A lit V low on the front of a hand dryer shows users where to hold their hands. This part lets the light through and closes the opening against splash.

- Opening in the 1.21 mm stainless front sheet: a V 23 mm wide and 15 mm high, arms 5 mm high, point down.
- The outside must be flush with the sheet, without a ledge that holds dirt.
- Behind it: a lamp board, its front 3.7 mm behind the sheet's inner face. Leave at least 1.5 mm for the lamps.
- Below it: the cover's floor, 6.8 mm under the V's point.
- Small lamps should read as one even light.
- Fingers press on it, and cleaners wipe it daily.
- It goes in from behind, after the cover is welded and brushed.
- 10,000 a year.

Lamps less than 3.7 mm behind the sheet would show as dots through clear plastic, so the lens is frosted. It is moulded in polycarbonate, which takes the push of a finger.

A raised V fills the opening. It is 1.21 mm high, as thick as the sheet, so it ends flush outside. The 0.25 mm play all round lets it enter an opening cut in steel.

Behind the V is a flange of 35 × 25 mm, 1.5 mm thick. It gives a bonding margin of 6 mm at the sides and 5 mm above and below, which holds the lens and keeps water out. Its lower edge stays 1.8 mm above the cover's floor. The lamps keep 2.2 mm of room.

The mould parts on the flange's front face and the gate is at the flange's edge, so its mark is hidden behind the sheet.

The part in FreeCAD (millimetres):

```python
"""Lens."""

import math

import FreeCAD as App
import Part
from FreeCAD import Vector

T = 1.21
CHEVRON_W = 23
CHEVRON_RISE = 10
CHEVRON_BAND = 5
LENS_T = 1.5
DRAFT = 1


def chevron(play=0):
    half = CHEVRON_W / 2
    mark = Part.Face(Part.makePolygon([
        Vector(0, 0, 0),
        Vector(half, CHEVRON_RISE, 0),
        Vector(half, CHEVRON_RISE + CHEVRON_BAND, 0),
        Vector(0, CHEVRON_BAND, 0),
        Vector(-half, CHEVRON_RISE + CHEVRON_BAND, 0),
        Vector(-half, CHEVRON_RISE, 0),
        Vector(0, 0, 0),
    ]))
    if play:
        mark = mark.makeOffset2D(-play, join=2).Faces[0]  # sharp corners
    return mark


# glue flange
corner_r = 3
flange_w = CHEVRON_W + 12
flange_h = CHEVRON_RISE + CHEVRON_BAND + 10
# rectangle through the centres of the corner radii
core = Part.makePlane(
    flange_w - 2 * corner_r,
    flange_h - 2 * corner_r,
    Vector(-flange_w / 2 + corner_r, (CHEVRON_RISE + CHEVRON_BAND - flange_h) / 2 + corner_r, 0),
)
inset = LENS_T * math.tan(math.radians(DRAFT))
top = core.makeOffset2D(corner_r).Wires[0]
bottom = core.makeOffset2D(corner_r - inset).Wires[0].translated(Vector(0, 0, -LENS_T))
flange = Part.makeLoft([bottom, top], True, True)

lens = flange.fuse(chevron(0.25).extrude(Vector(0, 0, T))).removeSplitter()

result = lens
Part.show(result)
```
